Under the deck of a robot car a flat battery lies on two supports, free to slide sideways. A stop is needed at each end.

- Battery: 37 g, 7 mm thick; its underside is 8.8 mm below the deck's underside. It is a soft pouch, so it must not be clamped.
- Deck: a 1.6 mm circuit board with a slot 6.5 x 1.8 mm, lengthwise in the battery's sliding direction. The slot's middle is 4.3 mm beyond the battery's end.
- Wheels turn 7.7 mm to either side of the slot's centre line.
- Lowest point allowed: 14.2 mm below the deck.
- Trainers take one stop out from above, with a soldering iron, to change the battery. It must be the one at the battery's protection board: there the slot ends 5.5 mm from the pouch, seen from above, and at the other end only 1 mm.
- Quantity: 6,000 a year.

The stop has to come out with an iron and nothing else, so it is a small plate of 1.6 mm FR4 with a tinned tongue, soldered into the deck. It is routed, and needs no tool of its own.

The slot runs in the sliding direction, so the plate stands edge-on to the battery. Any push acts in its stiff plane.

It is 8 wide. Its straight edge lies 4 mm from the tongue's middle, which leaves 0.3 mm to the battery: a stop without a clamp. The tongue has 0.26 mm of play each way in the slot, which could bring the edge within 0.04 mm of the battery, so the stop is held away from the battery while it is soldered. At 9.7 deep it covers the pouch's whole thickness and 0.9 mm more. The outer edge curves in to a narrow toe, and the lower corners are rounded by 1 mm.

The tongue is 5 wide and 4.8 long. It stands 3.2 mm above the deck, where an iron reaches the joint from above.

CAD program (CadQuery, mm):

```python
"""Battery tab, drawn flat: y = 0 is the deck's underside, +y is up, and the battery lies towards -x."""

import math

import cadquery as cq

T = 1.6  # laminate
RELIEF = 0.5  # radius routed into the root of a tab, so that its shoulder seats
LEAD_IN = 0.5  # chamfer on the tip of a tab
TAB_L = 4.8  # tabs that the buyer solders
CORNER_R = 1
KEEPER_W, KEEPER_H, KEEPER_TOE, KEEPER_TAB_W = 8, 9.7, 3, 5


def pair(apart):
    return (-apart / 2, apart / 2)


def with_tab(blank, width, length):
    """The blank with a solder tab on its shoulder at the origin, running out along +y."""
    reliefs = (
        cq.Workplane("XY")
        .pushPoints([(x, 0) for x in pair(width + 2 * RELIEF)])
        .circle(RELIEF)
        .extrude(T)
    )
    tab = (
        cq.Workplane("XY")
        .polyline([
            (width / 2, 0),
            (width / 2, length - LEAD_IN),
            (width / 2 - LEAD_IN, length),
            (LEAD_IN - width / 2, length),
            (-width / 2, length - LEAD_IN),
            (-width / 2, 0),
        ])
        .close()
        .extrude(T)
    )
    return blank.cut(reliefs).union(tab)


toe = (KEEPER_TOE - KEEPER_W / 2, -KEEPER_H)

# The curved edge leaves the shoulder square and ends at the toe, so its centre is on y = 0.
run = KEEPER_W - KEEPER_TOE
edge_r = (run**2 + KEEPER_H**2) / (2 * run)
half_angle = math.asin(KEEPER_H / edge_r) / 2
edge_mid = (
    KEEPER_W / 2 - edge_r + edge_r * math.cos(half_angle),
    -edge_r * math.sin(half_angle),
)

blank = (
    cq.Workplane("XY")
    .moveTo(*toe)
    .lineTo(-KEEPER_W / 2, -KEEPER_H)
    .lineTo(-KEEPER_W / 2, 0)
    .lineTo(KEEPER_W / 2, 0)
    .threePointArc(edge_mid, toe)
    .close()
    .extrude(T)
    .edges("|Z")
    .edges("<Y")
    .fillet(CORNER_R)
)

result = with_tab(blank, KEEPER_TAB_W, TAB_L)
```
